One of eight spring contacts that touch the blades of an RJ45 plug and take 1 A each to a circuit board. Put zero where its tail enters the board's front face, with z toward the plug and x toward the plug's body: the tail goes through 1.6 mm of board in a 0.8 mm hole, a plastic plate grips the contact from z 0 to 1.2, and the plug touches it at z 8.3, where its free surface stands at x 0.5 and is pushed back 0.6 to 0.8 mm with a force of 1 to 2 N. Contacts are 1.02 mm apart; every second one turns off toward +x from z 5.9 to a row 2 mm away, and the tip runs in a comb slot 0.57 mm wide and must end 1.4 mm short of earthed metal at z 13.5. It should last 750 matings, at 4,000,000 a year.

A short cantilever of phosphor bronze strip, 0.35 mm thick, is stamped and bent in a progressive die and plated with gold over nickel where the plug wipes.

At the plug it is 0.47 mm wide, to run in the comb. Kept at that width, its root would see 2 N x 7.1 mm on 0.47 x 0.35 mm, about 1,480 MPa. So it widens to 1.4 mm, starting about where its neighbours turn away, and the stress stays between 460 and 500 MPa from there to the root. In its own row the next shank is 2.04 mm off, which leaves 0.64 mm between them.

The crown is bent to an inner radius of 0.7 mm, two thicknesses, and sloping legs lead the plug's blade over it. The tip ends at z 12, short of the metal. At the end of its grip the strip narrows to shoulders that stop on the board, and the tail stands 0.6 mm out for solder.

The part in FreeCAD (millimetres):

```python
"""Short contact. The brief's zero is at x -2.2, z 15.1 here, and z runs the other way, from the plug toward the board."""

from math import radians, sin, tan

import FreeCAD as App
import Part
from FreeCAD import Vector

APRON_Z = 1.6  # the port's floor, which leads the plug up to the comb
BOARD_Z = 15.1
CONTACT_W, SHANK_W, SHOULDER_W, CONTACT_T, CONTACT_R = 0.47, 1.4, 1, 0.35, 0.7  # the shank narrows to a shoulder that stays on its pad
SHORT_X = -2.2
SHORT_KNEE = 11.4
TIP_Z = APRON_Z + 1.5  # keeps 1.4 of creepage to the housing (IEC 60603-7)
TOUCH_X, TOUCH_Z, TAPER_Z0, TAPER_Z1, TAIL_Z = -1.8, 6.8, 9, 13.4, 17.3
RAMP_ANGLE, BACK_ANGLE, JOG_ANGLE = 25, 25, 60
CONTACT_EDGE = [(CONTACT_W / 2, 0), (CONTACT_W / 2, TAPER_Z0), (SHANK_W / 2, TAPER_Z1), (SHANK_W / 2, BOARD_Z - 0.2),
                (SHOULDER_W / 2, BOARD_Z), (CONTACT_W / 2, BOARD_Z), (CONTACT_W / 2, TAIL_Z)]


def both_sides(half):
    """An outline from its half, mirrored in the first coordinate."""
    return half + [(-y, z) for y, z in reversed(half)]


def slope(run, angle):
    return run * tan(radians(angle))


def contact_corners(row, knee):
    """From the tail in the board, across to the knee, over the crown that the plug's blade touches, and down the ramp into the comb."""
    knee_x = TOUCH_X - slope(knee - TOUCH_Z, BACK_ANGLE)
    return [(row, TAIL_Z), (row, knee + slope(row - knee_x, 90 - JOG_ANGLE)), (knee_x, knee), (TOUCH_X, TOUCH_Z),
            (TOUCH_X - slope(TOUCH_Z - TIP_Z, RAMP_ANGLE), TIP_Z)]


def rounded_wire(points, radius):
    """An open wire through the points, with an arc at each inner corner."""
    edges = []
    start = points[0]
    for before, corner, after in zip(points, points[1:], points[2:]):
        back = (before - corner).normalize()
        ahead = (after - corner).normalize()
        half_angle = back.getAngle(ahead) / 2
        inward = (back + ahead).normalize()
        reach = radius / tan(half_angle)
        arc_start = corner + back * reach
        arc_mid = corner + inward * (radius / sin(half_angle) - radius)
        arc_end = corner + ahead * reach
        edges.append(Part.LineSegment(start, arc_start).toShape())
        edges.append(Part.Arc(arc_start, arc_mid, arc_end).toShape())
        start = arc_end
    edges.append(Part.LineSegment(start, points[-1]).toShape())
    return Part.Wire(edges)


corners = contact_corners(SHORT_X, SHORT_KNEE)

path = rounded_wire([Vector(x, 0, z) for x, z in corners], CONTACT_R + CONTACT_T / 2)
dx, dy = CONTACT_T / 2, (SHANK_W + 1) / 2
section = Part.makePolygon([
    Vector(SHORT_X - dx, -dy, TAIL_Z),
    Vector(SHORT_X + dx, -dy, TAIL_Z),
    Vector(SHORT_X + dx, dy, TAIL_Z),
    Vector(SHORT_X - dx, dy, TAIL_Z),
    Vector(SHORT_X - dx, -dy, TAIL_Z),
])
strip = path.makePipeShell([section], True, False)

start, end = min(corners)[0] - 1, max(corners)[0] + 1
points = [Vector(start, y, z) for y, z in both_sides(CONTACT_EDGE)]
outline = Part.Face(Part.makePolygon(points + points[:1])).extrude(Vector(end - start, 0, 0))

result = strip.common(outline)
Part.show(result)
```
